- Rounds off a lower corner of an indoor mobile robot, between two flat covers. Takes knocks from feet and boxes.
- Datum: the corner's vertical axis, on top of the floor plate; x and y point outward past the two sides.
- Floor plate: 5 mm thick, its corner rounded to 38 mm about the axis. M4 threads at (-20, 12) and (12, -20).
- The flat covers' outer faces lie 47 mm from the axis. They reach from 30.5 mm below the floor's top to 3.5 mm above it, and end 1 mm short of the axis. Their tops run inward over the floor plate, to 25 mm from the axis.
- A wall stands across the corner, along x + y = -50.
- A laser scans 15 mm above the floor plate; nothing may reach that high.
- 1,200 a year, one shape for both corners.

The corner has to continue two flat covers, so its outside is a quarter-round of 47 mm radius, 33.5 mm high, with an 8 mm rounding on top. Below that rounding its inside clears the floor's edge by nearly 6 mm, so a knock bends the cover before it meets the frame.

Both screws lie behind the axis, out of sight of the visible face. A flat tongue, 3 mm thick, runs back over the floor to reach them and stops about 5 mm from the wall. With screw heads it stays near 5 mm high, well under the laser.

The piece is small and 1,200 a year are needed, so an injection mould pays, and ABS takes knocks. The mould is a plain two-part one without slides: the wall leans by 1°, and both ends lean by 3° so that the halves shut there without rubbing. The gap to the flat covers therefore widens a little toward the bottom.

The model, in build123d:

```python
"""Corner cover."""

import math
from build123d import *

CLEAR = {3: 3.4, 4: 4.5, 5: 5.5, 6: 6.6, 8: 9, 10: 11}  # ISO 273 clearance holes
PLATE_T = 5
SKIN = 3
HALF_W = 268
CORNER_R = 50
FLOOR_Z = 170
FLOOR_TOP = FLOOR_Z + PLATE_T
CORE_W = 220
COVER_OUT = 45
COVER_R = 8
FORMING_PLAY = 0.5
SPACER_L = 22
BAND_BOTTOM = FLOOR_Z - SPACER_L - SKIN - FORMING_PLAY
CORNER_SCREWS = [(-20, 12), (12, -20)]
SHUT_OFF = 3  # degrees: a corner cover's ends lean with the steps on which its mould shuts


def tan(degrees):
    return math.tan(math.radians(degrees))


def corner_section(inset):
    """The filled section of a corner cover about its axis; z = 0 on the floor plate."""
    radius, low = CORE_W + COVER_OUT - HALF_W + CORNER_R - inset, BAND_BOTTOM - FLOOR_TOP
    with BuildSketch(Plane.XZ) as section:
        Polygon((0, low), (radius + 0.3, low), (radius - 0.3, SKIN - inset), (0, SKIN - inset), align=None)
        fillet(section.vertices().group_by(Axis.Y)[-1].sort_by(Axis.X)[-1], COVER_R - inset)
    return section.sketch


CORNER_TONGUE = [(24, 24), (-54, 24), (-54, 11), (11, -54), (24, -54)]
CORNER_ENDS = [Plane((0, 0, 0), z_dir=(x, y, tan(SHUT_OFF))) for x, y in ((1, 0), (0, 1))]

with BuildPart() as cover:
    revolve(corner_section(0), Axis.Z, 90)
    revolve(corner_section(SKIN), Axis.Z, 90, mode=Mode.SUBTRACT)
    for end in CORNER_ENDS:
        split(bisect_by=end, keep=Keep.TOP)
    with BuildSketch():
        Polygon(*CORNER_TONGUE, align=None)
        with Locations(*CORNER_SCREWS):
            Circle(CLEAR[4] / 2, mode=Mode.SUBTRACT)
    extrude(amount=SKIN)

result = cover.part
```
